A portable generator rolls on two wheels that turn freely on a fixed axle under its frame. Sizes are from the axle's middle.
- Frame tubes at 203 mm each side have 17.5 mm cross holes, through which the axle is pushed.
- Between them a flat steel web, 2.5 mm thick, ends at 191.5 mm each side. Its underside is 8 mm above the axle's axis. Two M8 × 16 bolts come down through it at 150 mm.
- Wheels: centred at 258 mm, with plastic bushes of 12.06 mm bore, 46 mm long over their flanges. Each is kept on by an M12 washer 2.5 mm thick and a 3.2 mm split pin.
- Load: 230 N up at each wheel, doubled at a kerb.
- Ends: no further out than 325 mm.
- Mud and rain. 20,000 a year.

A 16 mm bar passes the 17.5 mm holes and just touches the web, so the bolts clamp it without bending it. The web's end is the fulcrum: 230 N × 66.5 mm = 15.3 N·m. If all of that reached the bolt hole, where the section modulus falls to about 117 mm³, the stress would be 130 MPa, or 260 MPa at a kerb. That is over the 235 MPa of mild steel, so the bar is C45, which yields at about 340.

Each end is turned to 11.9 mm, which gives the bush 0.16 mm of play before plating. The shoulder at 234.6 mm and the washer leave the wheel 0.4 mm on each side. The pin hole is at 285.4 mm, and the bar ends at 292 mm with a 1 mm chamfer to lead the wheel on.

Both M8 holes and both pin holes are drilled in one jig. Zinc plating keeps rust off the journals.

CAD program (CadQuery, mm):

```python
"""Axle, drawn along z about its middle, with y up; the names in _Y are places along it."""

import cadquery as cq

AXLE_D = 16
JOURNAL_D = 11.9
AXLE_END = 292
AXLE_BOLT_Y = 150
WHEEL_Y = 258
HUB_L = 44
BUSH_FLANGE = 1
END_PLAY = 0.4
SHOULDER_Y = WHEEL_Y - HUB_L / 2 - BUSH_FLANGE - END_PLAY
WASHER_Y = WHEEL_Y + HUB_L / 2 + BUSH_FLANGE + END_PLAY
PIN_HOLE, PIN_Y = 3.2, WASHER_Y + 4


def cross_holes(d, z):
    """Cutters d across, along y, at z and -z."""
    return (
        cq.Workplane("XZ")
        .pushPoints([(0, -z), (0, z)])
        .circle(d / 2)
        .extrude(AXLE_D, both=True)
    )


half = [(JOURNAL_D / 2 - 1, AXLE_END), (JOURNAL_D / 2, AXLE_END - 1), (JOURNAL_D / 2, SHOULDER_Y), (AXLE_D / 2, SHOULDER_Y)]
axle = (
    cq.Workplane("XZ")
    .polyline([(0, AXLE_END), *half, *[(r, -z) for r, z in half[::-1]], (0, -AXLE_END)])
    .close()
    .revolve(360, (0, 0, 0), (0, 1, 0))
    .cut(cross_holes(PIN_HOLE, PIN_Y))
    .cut(cross_holes(8, AXLE_BOLT_Y))  # M8
)

result = axle
```
